Please design the mount for the shoulder motor inside a robot's upper arm. The motor weighs 0.95 kg and lies across the arm. It has a 60 mm square face, a 50 mm pilot and four M4 on a 70 mm circle at 45°.

The mount fixes to a milled seat on the arm's back, 32 mm from the motor's axis, reached from behind. Two M4 threads there are 80 mm apart along the arm, centred on the motor's axis at mid-travel and 13 mm behind its face. The seat's pocket is 28 mm wide, 107 long and 5.5 deep, under a cover. Between the threads the arm's back is open: the motor and what holds its face go in through a window 65 mm along the arm and 84 across.

A belt runs in front of the motor, its near edge 5.3 mm from the face. It pulls the shaft with up to 170 N, 16° off the arm's length. The motor must shift 4 mm along the arm to fit and tension it. Dry, indoors; 1,200 a year.

One bent sheet does it: an upright plate for the motor and a foot on the seat. I use 2 mm DC01, laser-cut, bent and zinc plated. The belt sets the thickness: 2 mm of sheet and 2.2 mm of button head leave 1.1 mm to its edge.

The foot is 94 mm long and folds back beside the motor. Its two slots allow 4 mm of travel along the arm. With that travel the upright, 60 mm wide, takes 64 of the window's 65 mm; the foot stays out on the seat. As the belt leans only 16°, 96% of its pull runs along the foot; 28%, or 47 N, pulls at the bend. Foot and screw heads take 4.2 mm of the 5.5 mm pocket.

The motor's screw holes come within about 3 mm of the bend and would be drawn oval if cut in the flat, so they are drilled after bending.

CAD program (CadQuery, mm):

```python
"""Shoulder motor bracket.

The origin is on the motor's axis, on the sheet's belt side, 2 mm ahead of the motor's face.
x points to the seat, y runs along the arm, and z points back along the motor.
"""

import math
import cadquery as cq

PLATE = 2
CLEAR = {4: 4.5}
J2_TENSION = 4
MOTOR_FACE = {60: (50, 70, 4, 4)}  # standard servo faces: pilot, bolt circle, screws, thread
BELT = {"J2": (3, 76, 36, 24)}  # pitch, teeth, driven, driver
J2_BELT_LEAN = 16
BRACKET_SEAT = -51
BRACKET_FOOT = (20, 94)
BRACKET_PITCH = 80


def pitch_radius(pitch, teeth):
    return pitch * teeth / (2 * math.pi)


def centres(stage):
    """The distance between two pulleys that makes their belt taut."""
    pitch, teeth, driven, driver = BELT[stage]
    free = pitch * (teeth - (driven + driver) / 2)
    return (free + math.sqrt(free ** 2 - 8 * pitch_radius(pitch, driven - driver) ** 2)) / 4


J2_MOTOR_X = -centres("J2") * math.sin(math.radians(J2_BELT_LEAN))

edge, (foot, span) = round(J2_MOTOR_X - BRACKET_SEAT - PLATE, 2), BRACKET_FOOT
pilot, pcd, count, thread = MOTOR_FACE[60]
bend = PLATE * math.sqrt(0.5)

# motor plate, with a bend of inner radius one thickness
plate = (
    cq.Workplane("XZ")
    .moveTo(-30, 0)
    .lineTo(edge, 0)
    .threePointArc((edge + 2 * bend, 2 * PLATE - 2 * bend), (edge + 2 * PLATE, 2 * PLATE))
    .lineTo(edge + PLATE, 2 * PLATE)
    .threePointArc((edge + bend, 2 * PLATE - bend), (edge, PLATE))
    .lineTo(-30, PLATE)
    .close()
    .extrude(30, both=True)
    .edges("|Z and <X")
    .fillet(5)
)
motor_seat = (
    cq.Workplane("XY")
    .circle((pilot + 0.3) / 2)
    .polarArray(pcd / 2, 45, 360, count)
    .circle(CLEAR[thread] / 2)
    .extrude(PLATE)
)

# leg, with slots to tension the belt
leg = (
    cq.Workplane("YZ", origin=(edge + PLATE, 0, 2 * PLATE + foot / 2))
    .rect(span, foot)
    .extrude(PLATE)
    .edges("|X")
    .fillet(5)
)
slots = (
    cq.Workplane("YZ", origin=(edge + PLATE, 0, 2 * PLATE + 13 - PLATE))
    .pushPoints([(s * BRACKET_PITCH / 2, 0) for s in (-1, 1)])
    .slot2D(J2_TENSION + CLEAR[4], CLEAR[4])
    .extrude(PLATE)
)

result = plate.cut(motor_seat).union(leg.cut(slots))
```
